Four uprights, 480 a year, join the foot and the top frame of a welded machine base. Measured from the upright's foot, which stands on a flat steel beam 80 mm wide, the underside of the top frame is at 478 mm. There a side rail and an end rail, each 60 mm wide, meet in a mitred corner. A 60 x 60 mm rail also butts against one side, from 0 to 60 mm. An M16 levelling screw comes up through the beam into the upright's foot, 5 mm off the upright's axis, and stands 19 mm above the beam. Sheet panels close the bays: the upright should run flush with the side rail's outer face, and stand 20 mm inside the end rail's, where a door lies over it. The worst upright carries 4,500 N, which enters the top rail 75 mm to one side of the upright's axis. The machine's moving head also shakes the base sideways with up to 450 N, shared by all four. The base is painted and stands indoors.

I take 60 x 60 mm square tube with a 4 mm wall. It is as wide as the side rails, so their faces line up, panels meet flat faces, and S235 welds without preparation. Along the flush faces the tubes' 6 mm corner radii leave a groove, which the weld must fill.

Strength is not the issue. The section has about 870 mm² and a modulus near 15,000 mm³, so 4,500 N gives 5 MPa in compression. Its 75 mm offset adds 4,500 x 75 / 15,000 = 22 MPa.

Sway matters more. Each post takes 112 N over the 418 mm that stand free above the lower rail. Held at both ends, it gives 112 x 418³ / (12 x 210,000 x 450,000) = 0.007 mm.

The part is a plain length of 478 mm, sawn square at both ends. It has no holes, as everything else is welded to it. Its foot stays open for the levelling screw, which clears the wall by 13 mm.

The model, in CadQuery:

```python
"""Post, lying along x with its middle on the origin: its foot is at x = -239. FLOOR_Z and BASE_TOP are heights above the ground."""

import cadquery as cq

FLOOR_Z = 118
BASE_TOP = 636
TUBE, TOP_TUBE, TUBE_WALL = 60, 40, 4
DOOR_Z = (FLOOR_Z + TUBE, BASE_TOP - TOP_TUBE)


def box_tube(wide, high, wall, length):
    """Hollow section along x."""
    outer = cq.Workplane("XY").box(length, wide, high).edges("|X").fillet(wall * 1.5)
    inner = (
        cq.Workplane("XY")
        .box(length, wide - 2 * wall, high - 2 * wall)
        .edges("|X")
        .fillet(wall / 2)
    )
    return outer.cut(inner)


result = box_tube(TUBE, TUBE, TUBE_WALL, DOOR_Z[1] - FLOOR_Z)
```
